This is the right half of a toy's gearbox, split on the toy's middle plane; 200,000 a year.

Datum: floor level under the rear axle; x forward, z up, w out from the middle plane (mm).
- Motor can 20 x 15 x 25, front at x 48, shaft at z 41.1.
- Layshaft, 2 mm, at z 29.5, x -20.5 to 69.5. It carries a 9 mm long worm centred on x -11, thrust up to 29 N, and a 19 mm gear, x 52.8 to 55.2.
- Fixed 2 mm cross pins at (-11, 40.1) and (-6, 49.45).
- Crank hub, 9 mm, leaving sideways at (7.7, 46.3).
- Turntable neck, 6 mm, rising at x 76 from a shoulder at z 20.95, with a 2 mm shaft up to z 32. The shaft carries a 17.2 mm crown wheel, its back at z 25.05.
- Chassis: bed at z 24.3, with 3 mm pegs at x 10 and 44, and a boss at x 56.5, w 15 for the 2.3 mm screw that holds the gearbox down.
- Lid: 4.8 mm hole at x 76, for a stud round the top of the turntable's shaft.
- Outside: circuit board on w 13, holes at x 22.5 and 47.5, z 29.7; speaker magnet, 13 mm, at (-11, 35.8).

All bearings are greased.

Motor, layshaft and upright shaft all lie on the split plane, so each drops into half-round seats and the other half closes over them. That shape moulds in ABS with a 1.3 mm wall and 0.6° of draft. The crown hangs on the neck's bearing when the toy is lifted, so the bearing stands 0.2 mm above the floor inside. A block up to z 24.9 that ended at w 5 would catch the core behind it by up to 0.24 mm. The bearing's top is therefore a pad that runs on to the side wall, rising from z 24.8 at the split to 24.9 at the wall, which leaves at least 0.15 mm under the crown. The left half closes round the same neck, and its designer is asked for the same pad.

Ribs 1.5 mm thick at the side wall, and 1.3 mm at the split, stand 0.3 mm from each end of the worm. They carry the layshaft in 2.15 mm bores and take its thrust. More ribs cradle the can.

The cross pins are pressed into 1.98 mm holes in bosses that reach in toward the gears. They leave the bosses strained by about 1%, and ABS under such strain cracks in some greases, esters above all. The grease chosen is therefore a silicone one that its maker rates safe for ABS. It is also a grade low in volatile siloxanes, which would foul the brushes of the motor in the same box. The crank hub runs in a 9.2 mm bore, which a boss lengthens to 3.2 mm.

The 19 mm gear reaches down to z 20, below the gearbox floor, so the floor has a slot there. It also has holes for the neck and the pegs. Outside, two bosses carry the board at w 13 and a ring locates the magnet.

Three spigots, 4 mm across and 0.9 mm high, line up the halves at the screws.

The part in build123d (millimetres):

```python
"""Gearbox right.

Drawn lying on its split plane: the program's y is the toy's z (up), and its z is w (out to the right). The origin is the brief's datum.
"""

import math
from build123d import *

DRAFT = 0.8
GRIP = 0.01
PLAY, GEAR_PLAY = 0.2, 0.15  # running fits, on the diameter
PILOT, PILOT_DEPTH, THROUGH, BOSS, WELL, WELL_OUT, SEAT = 1.8, 5.6, 2.6, 4.7, 5, 7.6, 1.3
SHAFT_D, AXLE_D, CRANK_SHAFT_D = 2, 3, 4
WHEEL_R = 22.5
REAR_AXLE = (0, WHEEL_R)
LIFT = 68
ANCHOR = (-9, 32)
PEG_D = 3
ANCHOR_EYE_W = (13.7, 20.8)
FINE, COARSE, SLACK = 0.5, 0.7, 0.1  # modules, and what is added to each centre distance
PINION = 10
LAY_TEETH = 36
WORM_TEETH = 30
IDLER_TEETH = 32
CRANK_TEETH = 30
WORM_D = 6
WORM_L = 9
WORM_X = -11
LAY_Z = 29.5
LAY_FROM = -20.5
LAY_GEAR_X = 52.8
MOTOR_X, MOTOR_Z = 48, LAY_Z + FINE * (PINION + LAY_TEETH) / 2 + SLACK
MOTOR_SIZE, MOTOR_WIRES = (20, 15, 25), (26, 47.7)  # size 130 can; where its leads leave the gearbox
TURN_X = 76
TURN_NECK_D = 6
TURN_NECK = (21, 24.9)
UPRIGHT_Z = (10.6, 32)
STUD_D = 4.6
STUD_Z = 33.5
CRANK_THROW = 14
CRANK_BEARING = 72
CRANK_HUB_D = 9
RATCHET_W = 8
CRANK_GEAR_W = 4.8
SPRING_FITTED = 6.5
CRANK_SHAFT_W, COLLAR_T, ANVIL_D = (-9.5, 16.5), 1.4, 3
GEARBOX_W, GEARBOX_WALL = 11.5, 1.3
GEARBOX = [(-18, 24.3, 2), (58, 24.3, 1), (62, 23.3, 1), (87, 23.3, 1.5), (87, 30, 1.5), (71.8, 30, 0.6), (71.5, 34.6, 1.5), (67, 34.6, 1), (65, 42, 3),
           (50, 50.3, 3), (24, 50.3, 2), (17, 60.2, 8), (-21.5, 59.9, 7), (-22.3, 28, 2)]
GEARBOX_SCREWS, GEARBOX_WEBS, GEARBOX_LUG = [(-17, 54.8), (62, 37), (17.7, 34.3)], (143, 15), (56.5, -15)  # the first two bosses have a web to the wall, at these bearings
GEARBOX_PEGS, SPIGOT_D, SPIGOT_L = (10, 44), 4, 1  # the chassis' pegs in the gearbox floor; the spigots that align two halves at their screws
BOARD_AT = (35, 37)
BOARD_W = 13
BOARD_HOLES = [(-12.5, -7.3), (12.5, -7.3)]
SPEAKER_AT = (-11, 35.8)
MAGNET_D = 13
STUB_L = 16
FAR = 150


def rim(points, radii):
    """A closed wire through the points, its corners rounded as far as the sides allow."""
    n = len(points)
    ways = [((points[i - 1] - p).normalized(), (points[(i + 1) % n] - p).normalized()) for i, p in enumerate(points)]
    halves = [math.acos(max(-1, min(1, u.dot(v)))) / 2 for u, v in ways]
    wanted = [r / math.tan(h) for r, h in zip(radii, halves)]
    room = [min(1, 0.95 * (points[(i + 1) % n] - p).length / (wanted[i] + wanted[(i + 1) % n] or 1e-9)) for i, p in enumerate(points)]
    cuts = [t * min(room[i - 1], room[i]) for i, t in enumerate(wanted)]
    edges = []
    for i, (p, (u, v), h, t) in enumerate(zip(points, ways, halves, cuts)):
        if t:
            edges.append(Edge.make_three_point_arc(p + u * t, p + (u + v).normalized() * t * (1 - math.sin(h)) / math.cos(h), p + v * t))
        k = (i + 1) % n
        edges.append(Edge.make_line(p + v * t, points[k] + ways[k][0] * cuts[k]))
    return Wire(edges)


def radii(outline):
    return [p[2] if len(p) > 2 else 0 for p in outline]


def flat(outline, z=0.0, tilt=0.0, about=0.0):
    """An outline of (x, y, corner radius) at height z; it rises by tilt for each mm beyond x = about."""
    return rim([Vector(p[0], p[1], z + tilt * (p[0] - about)) for p in outline], radii(outline))


def inset(outline, by):
    """The outline with each side moved inward."""
    spots = [complex(*p[:2]) for p in outline]
    turn = math.copysign(1, sum((a.conjugate() * b).imag for a, b in zip(spots, spots[1:] + spots[:1])))
    moved = []
    for i, (p, r) in enumerate(zip(spots, radii(outline))):
        u, v = p - spots[i - 1], spots[(i + 1) % len(spots)] - p
        u, v = u / abs(u), v / abs(v)
        bend = u.conjugate() * v
        q = p + 1j * turn * by * (u + v) / (1 + bend.real)
        moved.append((q.real, q.imag, r and max(r - by * math.copysign(1, bend.imag * turn), 0.2)))
    return moved


def oblong(x0, x1, y0, y1, r=0.0):
    return [(x0, y0, r), (x1, y0, r), (x1, y1, r), (x0, y1, r)]


def around(at, length, width, r=0.0):
    return oblong(at[0] - length / 2, at[0] + length / 2, at[1] - width / 2, at[1] + width / 2, r)


def gripping(d):
    """The hole into which a pin is pressed."""
    return d * (1 - GRIP)


def lean(height, draft=DRAFT):
    return abs(height) * math.tan(math.radians(draft))


def prism(outline, z0, z1, draft=DRAFT, tilt=0.0, about=0.0):
    """The outline at z0, narrowing by the draft toward z1."""
    if not draft:
        return Solid.extrude(Face(flat(outline, z0, tilt, about)), (0, 0, z1 - z0))
    return Solid.make_loft([flat(outline, z0, tilt, about), flat(inset(outline, lean(z1 - z0, draft)), z1, tilt, about)], True)


def block(x0, x1, y0, y1, z0, z1):
    return Solid.make_box(abs(x1 - x0), abs(y1 - y0), abs(z1 - z0), Plane((min(x0, x1), min(y0, y1), min(z0, z1))))


def post(at, d, z0, z1, draft=DRAFT):
    """A round post, or the pin that cores a hole: d across at z0, narrowing by the draft toward z1."""
    plane = Plane((at[0], at[1], z0), x_dir=(1, 0, 0), z_dir=(0, 0, z1 - z0))
    return Solid.make_cone(d / 2, d / 2 - lean(z1 - z0, draft), abs(z1 - z0), plane) if draft else Solid.make_cylinder(d / 2, abs(z1 - z0), plane)


def bore(at, d, z0, z1):
    return post(at, d, z0, z1, 0)


def pilot(at, z0, z1):
    """The cored hole for a screw, from its mouth at z0."""
    return post(at, PILOT + 0.04, z0, z1, 0.55)


def lead_in(d, z, way, at=(0, 0)):
    """The chamfer at a hole's mouth."""
    return post(at, d + 0.6, z, z + way * 0.4, 40)


def spigot_joint(at, left):
    """Where a screw joins two halves: what the right one gains (its spigot) and what each loses."""
    if left:
        return [], [bore(at, THROUGH, -1, SPIGOT_L + SEAT + 1), bore(at, SPIGOT_D + 0.1, -1, SPIGOT_L), lead_in(SPIGOT_D + 0.1, 0, 1, at)]
    return [post(at, SPIGOT_D + 0.02, 0.1, 0.1 - SPIGOT_L, 2)], [pilot(at, -SPIGOT_L, PILOT_DEPTH)]


def rod_between(a, b, d):
    return Solid.make_cylinder(d / 2, (Vector(b) - Vector(a)).length, Plane(a, z_dir=Vector(b) - Vector(a)))


def across(profile, y0=-FAR, y1=FAR):
    """A profile of (x, z, corner radius), drawn along y."""
    return Solid.extrude(Face(rim([Vector(p[0], y0, p[1]) for p in profile], radii(profile))), (0, y1 - y0, 0))


def shared(a, b):
    """What two shapes have in common."""
    return Compound((a & b).solids())


def polar(r, angle, about=(0, 0)):
    return about[0] + r * math.cos(math.radians(angle)), about[1] + r * math.sin(math.radians(angle))


def bearing(a, b):
    return math.degrees(math.atan2(b[1] - a[1], b[0] - a[0]))


def meet(a, ra, b, rb):
    """The point ra from a and rb from b, left of the way from a to b."""
    d = math.dist(a, b)
    return polar(ra, bearing(a, b) + math.degrees(math.acos((ra * ra + d * d - rb * rb) / (2 * ra * d))), a)


CRANK = polar(CRANK_THROW / math.sin(math.radians(LIFT / 2)), CRANK_BEARING, REAR_AXLE)
WORM_WHEEL = (WORM_X, LAY_Z + (WORM_D + FINE * WORM_TEETH) / 2 + SLACK)
IDLER = meet(WORM_WHEEL, FINE * (PINION + IDLER_TEETH) / 2 + SLACK, CRANK, COARSE * (PINION + CRANK_TEETH) / 2 + SLACK)
ANCHOR_W = ANCHOR_EYE_W[1] + PLAY


def gearbox_ways():
    """Where the turntable's neck, the chassis' pegs and the layshaft gear pass the wall."""
    return [rod_between((TURN_X, 20, 0), (TURN_X, 25, 0), TURN_NECK_D + PLAY), *(rod_between((x, 23, 0), (x, 27, 0), PEG_D + 0.1) for x in GEARBOX_PEGS),
            prism(oblong(LAY_GEAR_X - 0.9, LAY_GEAR_X + 3.5, 23, 26.2), -1, 9.3)]


left = False

top, inner = GEARBOX_W, GEARBOX_W - GEARBOX_WALL
along = lambda z, d, x0, x1: rod_between((x0, z, 0), (x1, z, 0), d)
back, collar = MOTOR_X - MOTOR_SIZE[2], SPRING_FITTED - CRANK_GEAR_W + COLLAR_T + 0.2
with BuildPart() as half:
    add(prism(GEARBOX, 0, top, 0.6))
    add(prism(inset(GEARBOX, GEARBOX_WALL), -1, inner, 0.6), mode=Mode.SUBTRACT)
    # ribs: the layshaft's bearings, which also take the worm's thrust, and the motor's cradle
    ribs = [(WORM_X - WORM_L / 2 - 0.2 - 1.5, 25, 31.6), (WORM_X + WORM_L / 2 + 0.2, 25, 32), (MOTOR_X + 0.05, 25, 49.5), (back - 1.55, 37.5, 50), (62.8, 24, 32.5)]
    add([prism(oblong(x, x + 1.5, low, high), inner + 0.3, 0, 0.6) for x, low, high in ribs])
    # the turntable's bearing, the pad on which the crown hangs when the toy is lifted, and the stud with the upright shaft's top bearing
    # the pad reaches the side wall and narrows toward the split, so that the core comes out
    upright = lambda d, z0, z1: rod_between((TURN_X, z0, 0), (TURN_X, z1, 0), d)
    add([prism(oblong(TURN_X - 5, TURN_X + 5, TURN_NECK[0], 24), 0, 5), prism(oblong(TURN_X - 5, TURN_X + 5, 24, TURN_NECK[1]), inner + 0.3, 0, 0.6), shared(upright(STUD_D, 29.5, STUD_Z), block(60, 90, 20, 40, 0, 5))])
    add(upright(SHAFT_D + GEAR_PLAY, 27, UPRIGHT_Z[1] + 0.3), mode=Mode.SUBTRACT)
    add([along(LAY_Z, SHAFT_D + GEAR_PLAY, LAY_FROM - 0.3, 66), along(MOTOR_Z, 6.1, MOTOR_X - 1, MOTOR_X + 2), along(MOTOR_Z, 10.2, back - 2.5, back + 1), *gearbox_ways()], mode=Mode.SUBTRACT)
    # bearings of the cross shafts
    if left:
        add([post(WORM_WHEEL, 4.6, inner + 0.3, 1.2), post(IDLER, 4.4, inner + 0.3, 0), post(CRANK, CRANK_SHAFT_D + 3.6, inner + 0.3, collar), post(ANCHOR, 6.4, inner + 0.3, ANCHOR_W - STUB_L - 1)])
        add([post(CRANK, CRANK_SHAFT_D + PLAY + 0.1, 2, -CRANK_SHAFT_W[0] + 0.3, 0.6), bore(CRANK, ANVIL_D, 2, top + 1), bore(ANCHOR, gripping(AXLE_D), ANCHOR_W - STUB_L, top + 1)], mode=Mode.SUBTRACT)
        add([lead_in(CRANK_SHAFT_D + PLAY, collar, 1, CRANK), lead_in(AXLE_D, top, -1, ANCHOR), lead_in(SHAFT_D + 0.3, 1.2, 1, WORM_WHEEL), lead_in(SHAFT_D + 0.3, 0, 1, IDLER)], mode=Mode.SUBTRACT)
    else:
        add([post(WORM_WHEEL, 4.6, inner + 0.3, 4.2), post(IDLER, 4.4, inner + 0.3, RATCHET_W + 0.4), post(CRANK, CRANK_HUB_D + 3.2, inner + 0.3, RATCHET_W + 0.3)])
        add([post(SPEAKER_AT, MAGNET_D + 2.6, top - 0.3, top + 1.8), prism(oblong(GEARBOX_LUG[0] - 3, GEARBOX_LUG[0] + 3, GEARBOX[0][1], GEARBOX[0][1] + SEAT + 0.1), top - 0.5, 16.9, 0.6)])
        add([Pos(*at) * Rot(0, 0, way) * prism(oblong(0, 3.3, -2, 2), inner + 0.3, 0, 0.6) for at, way in zip(GEARBOX_SCREWS, GEARBOX_WEBS)])
        holes = [(BOARD_AT[0] + x, BOARD_AT[1] + z) for x, z in BOARD_HOLES]
        add([s for at in holes for s in (post(at, BOSS, top - 0.3, BOARD_W), post(at, BOSS, inner + 0.3, BOARD_W - PILOT_DEPTH - 1))])
        add([prism(around(MOTOR_WIRES, 3.4, 2, 0.9), inner - 1, top + 1, 0), bore(CRANK, CRANK_HUB_D + PLAY, 5, top + 1), bore(SPEAKER_AT, MAGNET_D + 0.1, top, top + 3), *(pilot(at, BOARD_W, BOARD_W - PILOT_DEPTH) for at in holes),
             across([(GEARBOX_LUG[0] + way * 1.3, w, r) for way, w, r in ((-1, -GEARBOX_LUG[1] - 1.3, 1.2), (1, -GEARBOX_LUG[1] - 1.3, 1.2), (1, 20, 0), (-1, 20, 0))], 23, 27)], mode=Mode.SUBTRACT)
    # the pressed pins keep their bosses strained, so the grease must be one that is rated safe for ABS
    add([post(at, SHAFT_D + 0.28, -1, top - 1, 0.55) if left else bore(at, gripping(SHAFT_D), -1, top - 1) for at in (WORM_WHEEL, IDLER)], mode=Mode.SUBTRACT)
    # screw wells in the left half; on the right, where the gears run, slim bosses
    for at in GEARBOX_SCREWS:
        spigot, holes = spigot_joint(at, left)
        add([post(at, WELL_OUT - 0.2 if left else BOSS + 0.3, inner + 0.3, 0, 0.6), *spigot])
        add([*holes, post(at, WELL + 0.2, top + 1, SPIGOT_L + SEAT, 0.6) if left else post(at, 2.6, top + 1, PILOT_DEPTH + 1.2)], mode=Mode.SUBTRACT)

result = half.part
```
